This panel floors the left side of a carrier's deck, from 150 to 510 mm off the machine's middle. Measured back from the deck's front edge, it rests on 40 mm ribs centred at 20, 312 and 602 mm and on a beam from 1,047 to 1,087 mm. It carries its share of 1,000 kg spread over 0.914 m2, which is two such side panels and a middle floor of 512 x 268 mm; rain and bark must fall through. Two 12 mm hoses and a 5 mm one drop through it at 44 to 112 mm, 173 mm off the middle. A cowl 40 mm wide covers them from 20 to 130 mm. A hose duct runs from (22, 219) to (892, 310), back and off the middle, with M8 screws 150, 445 and 740 mm along it and 50 mm to each side. M10 bolts pass at 954 and 992 mm, 481 mm off the middle. The track runs 40 mm below the deck's top. The legs of the raised arm lean forward and reach the deck's rear edge at the level of its top, about 436 mm off the middle. Yearly need: 100.

The longest gap between supports, 425 mm at the rear, sets the thickness. The load is 10.7 kPa. In 2.5 mm sheet, taken as simply supported and weakened by a row of 12 mm holes every 50 mm, that gives 305 MPa. S355 carries it; S235 would yield.

The 12 mm holes, in staggered rows, let water and bark through. They stop short of the duct's screws, so that their nuts sit on whole metal. The outer edge is folded down 22 mm. This stiffens it and turns the cut edge away from hands, and 18 mm remain above the track.

The hoses pass through a 34 x 68 mm opening with rounded corners. The hoses pass within about 1 mm of its edges, and would chafe on them as the laser leaves them, square and sharp. So the opening's edges are rounded to 1 mm on both faces, before paint. Screw holes are 9 mm, bolt holes 11 mm. All are cut by laser before the single fold. The panel is 1,079 mm long, which leaves room for welds at both ends and 3 mm to the raised arm's legs.

CAD program (CadQuery, mm):

```python
"""Left panel: x runs outward from the machine's middle, y up, and z forward from the middle of the deck's length; the deck's top is at y = 164.5.

Places along the deck are given back from a line 188 mm ahead of its front edge; the duct's and the cowl's places to the left are negative.
"""

import cadquery as cq
from math import atan2, cos, degrees, dist, radians, sin


def polar(r, angle, about=(0, 0)):
    return about[0] + r * cos(radians(angle)), about[1] + r * sin(radians(angle))


def bearing_to(a, b):
    return degrees(atan2(b[1] - a[1], b[0] - a[0]))


SIDES = (-1, 1)  # left, right
DECK_S = (188, 1275)
DECK_Y = 510
DECK_H = 162
DECK_T = 2.5
DECK_LIP = 22
PANEL_IN = 150
DECK_HOLE = 12
DECK_HOLE_PITCH = 50
DECK_HOLE_MARGIN = 40
CORNER_BOLTS, CORNER_Y = (1142, 1180), 481
DUCT, DUCT_FROM, DUCT_TO, DUCT_PITCH = (40, 20), (210, -219), (1080, -310), 16  # over the grapple's hoses
COWL_S = (208, 318)
COWL_Y = -173
COWL_SLOT = (232, 300)
COWL_SLOT_EASE = 1  # on both faces, so that the hoses don't chafe
DUCT_FOOT = (30, 26, 4)
DUCT_FEET = (150, 445, 740)
DUCT_WAY, FOOT_OUT = bearing_to(DUCT_FROM, DUCT_TO), DUCT[0] / 2 + DUCT_FOOT[0]
DUCT_SCREWS = [polar(FOOT_OUT, DUCT_WAY + k * 90, polar(run, DUCT_WAY, DUCT_FROM)) for run in DUCT_FEET for k in SIDES]

PANEL_L = DECK_S[1] - DECK_S[0] - 8  # room for the welds, and for the raised arm's legs
DECK_TOP = DECK_H + DECK_T


def along(s):
    return sum(DECK_S) / 2 - s


def under_cowl(y, z):
    return y < DUCT[0] / 2 - COWL_Y + DECK_HOLE and z > along(COWL_S[1])


rows = range(-20, 21)
spots = [(PANEL_IN + DECK_HOLE_MARGIN + DECK_HOLE_PITCH * (j + i % 2 / 2), DECK_HOLE_PITCH * i / 2) for i in rows for j in range(6) if j + i % 2 < 6]
screws = [(-y, along(s)) for s, y in DUCT_SCREWS]
deck_holes = [(y, z) for y, z in spots if abs(z) < 480 and not under_cowl(y, z) and all(dist((y, z), p) > 18 for p in screws)]

# Sheet folded along z on an inside radius of DECK_T
panel = (
    cq.Workplane("XY")
    .moveTo(DECK_Y, DECK_TOP - DECK_LIP)
    .lineTo(DECK_Y, DECK_TOP - 2 * DECK_T)
    .tangentArcPoint((-2 * DECK_T, 2 * DECK_T))
    .lineTo(PANEL_IN, DECK_TOP)
    .lineTo(PANEL_IN, DECK_H)
    .lineTo(DECK_Y - 2 * DECK_T, DECK_H)
    .tangentArcPoint((DECK_T, -DECK_T))
    .lineTo(DECK_Y - DECK_T, DECK_TOP - DECK_LIP)
    .close()
    .extrude(PANEL_L / 2, both=True)
)

# The hoses' opening
slot_x, slot_z = -COWL_Y, along(sum(COWL_SLOT) / 2)
slot_w, slot_l = 2 * DUCT_PITCH + 2, COWL_SLOT[1] - COWL_SLOT[0]
slot = (
    cq.Workplane("XZ", origin=(slot_x, DECK_TOP, slot_z))
    .rect(slot_w, slot_l)
    .extrude(DECK_T)
    .edges("|Y")
    .fillet(6)
)
slot_edges = cq.selectors.BoxSelector(
    (slot_x - slot_w / 2 - 1, DECK_H - 1, slot_z - slot_l / 2 - 1),
    (slot_x + slot_w / 2 + 1, DECK_TOP + 1, slot_z + slot_l / 2 + 1),
    boundingbox=True,
)
panel = panel.cut(slot).edges(slot_edges).edges("not |Y").fillet(COWL_SLOT_EASE)

for places, radius in (
    (deck_holes, DECK_HOLE / 2),
    (screws, 4.5),
    ([(CORNER_Y, along(s)) for s in CORNER_BOLTS], 5.5),
):
    holes = cq.Workplane("XZ", origin=(0, DECK_TOP, 0)).pushPoints(places).circle(radius).extrude(DECK_T)
    panel = panel.cut(holes)

result = panel
```
